- Job: joins the two side plates of a turning head at the rear, just above its base, and holds the upper edge of a brake's bracket.
- Datum: the middle of the base's upper face, at the head's rear; y across, z up.
- The side plates' inner faces are at y ±140.
- The brake's bracket lies flat on the rear face up to z 50. It has 11 mm holes at y ±100, z 35; two more of its screws go into the base.
- The brake pushes sideways with 2.5 kN, 158 below the datum.
- One 4 mm air tube must pass at y 40, z 75, without chafing.
- A swinging lever sweeps down to z 370.
- Indoors; 60 a year.

The plate closes the gap between the sides, so its width is theirs: 280. It rises to z 315, which stiffens the open fork well up and still leaves 55 under the swinging lever.

The brake's push, 2.5 kN × 170 mm, is about 0.4 kN m at the bracket's screws. Spread over 200 mm that is some 2 kN, so 10 mm of mild steel S235 is ample. The same thickness gives the two M10 threads one diameter of engagement.

It is cut by laser, with a 25 mm hole at y 40, z 75 for a rubber grommet that protects the tube. The threads at y ±100, z 35 are tapped only after the head is welded, because welding would shift them against those in the base.

The model, in CadQuery:

```python
"""Head back, drawn flat: x is the brief's y, y is its z, and the rear face is at z = 10."""

import cadquery as cq

FORK = 140
SIDE_T = 10
BACK_H = 315
HOSE_HOLE = (40, 75)
MOUNT_SPAN = 200
MOUNT_ROWS = (-12, 35)
GROMMET_HOLE = 25

MOUNT_SCREWS = [(side * MOUNT_SPAN / 2, z) for z in MOUNT_ROWS for side in (-1, 1)]

result = (
    cq.Workplane("XY")
    .rect(2 * FORK, BACK_H)
    .extrude(SIDE_T)
    .translate((0, BACK_H / 2, 0))
    .faces(">Z")
    .workplane(origin=(0, 0, SIDE_T))
    .pushPoints([HOSE_HOLE])
    .hole(GROMMET_HOLE)
    .faces(">Z")
    .workplane(origin=(0, 0, SIDE_T))
    .pushPoints(MOUNT_SCREWS[2:])
    .hole(10)
)
```
